Under the floor board of a wardrobe run two equal rails, one near the front and one near the back. They stand on a hall floor that gets mopped. This is the part for both places.
- The floor board's underside is 65 mm above the floor.
- The cabinet's sides are 1460 mm apart.
- 8 mm dowels stand 20 mm out of the floor board at −492, 0 and 492 mm from the rail's middle.
- Equal dowels stand out of each side at heights of 16 and 48 mm. All dowels lie on the rail's centre line.
- Two uprights press on the floor board 246 mm either side of the middle, with about 450 N each on this rail.
- Needed: 4,000 a year.

As the rail lies on the floor along its whole length, it is only squeezed, never bent. Under an upright 16 mm thick, 450 N on 16 × 16 mm is 1.8 N/mm², which is little for MDF.

So it is a strip of 16 mm faced MDF, 1460 × 65 mm. The thickness leaves 4 mm of board on each side of an 8 mm dowel. Seven holes, three in the top edge and two in each end, are 21.5 mm deep, which leaves 1.5 mm of room beyond the 20 mm dowels.

The lower edge stands in mop water, so all cut edges are sealed and painted. The drilling is symmetric about the middle and the thickness, and one part serves front and back.

The part in CadQuery (millimetres):

```python
"""Plinth."""

import cadquery as cq

T = 16
BAY = 476
PITCH = BAY + T
INSIDE = 3 * PITCH - T
PLINTH_H = 65
DOWEL_EDGE = (8, 21.5)
PLINTH_DOWELS_X, PLINTH_DOWELS_Z = (-PITCH, 0, PITCH), (16, 48)

plinth = (
    cq.Workplane("XY")
    .box(INSIDE, T, PLINTH_H, centered=(True, True, False))
    .faces(">Z")
    .workplane(origin=(0, 0, 0))
    .pushPoints([(x, 0) for x in PLINTH_DOWELS_X])
    .hole(*DOWEL_EDGE)
)
for end in ("<X", ">X"):
    plinth = (
        plinth.faces(end)
        .workplane(origin=(0, 0, 0))
        .pushPoints([(0, z) for z in PLINTH_DOWELS_Z])
        .hole(*DOWEL_EDGE)
    )

result = plinth
```
